This is the service lid of a high-vacuum valve body. It comes off whenever the gate seal is changed, and must seal again without special care.

It closes a flange of 246 × 76 mm with a central opening of 220 × 40 mm. From the flange's centre, six M8 threads lie at x = −90, 0 and 90 and y = ±31 mm. The flange face is flat and plain, so anything the seal needs has to be on the lid.

Pressure inside runs from 1e-8 mbar to 1.6 bar absolute, with normal air outside. The body is baked at 150 °C, and the inner face must be clean enough for high vacuum.

The seal has to run between the opening, whose edge is 20 mm from the centre line, and the screw holes, whose edge is at 26.5 mm. That leaves 6.5 mm. A groove 3.4 mm wide on a 228 × 46 mm loop fits, with 1.3 mm of land inside and 1.8 mm outside along the long sides.

The groove is 2 mm deep for a 2.62 mm FKM cord, which stands the bake. The plate closes metal to metal, so the squeeze is always (2.62 − 2) / 2.62 = 24%, however hard the fitter pulls. The loop's 8 mm corners let the cord lie without kinking.

The plate is 8 mm 304, milled flat, with 6 mm left under the groove. At 1.6 bar inside, the gas lifts it with only about 0.6 kN over six screws. The holes are 9 mm for easy refitting.

The part in build123d (millimetres):

```python
"""Bonnet plate."""

from build123d import *

BONNET_L = 246
BONNET_W = 76
BONNET_T = 8
BONNET_R = 3
BONNET_HOLES = [(x, y) for y in (-31, 31) for x in (-90, 0, 90)]
BONNET_LOOP = 228, 46, 8  # the seal's length, width and corner radius
BONNET_GROOVE = (3.4, 2)
CUT = Mode.SUBTRACT

(length, width, r), (wide, deep) = BONNET_LOOP, BONNET_GROOVE
with BuildPart() as p:
    with BuildSketch():
        RectangleRounded(BONNET_L, BONNET_W, BONNET_R)
    extrude(amount=BONNET_T)
    with BuildSketch(Plane.XY.offset(BONNET_T)):
        RectangleRounded(length + wide, width + wide, r + wide / 2)
        RectangleRounded(length - wide, width - wide, r - wide / 2, mode=CUT)
    extrude(amount=-deep, mode=CUT)
    with Locations(*BONNET_HOLES):
        Hole(9 / 2)

result = p.part
```
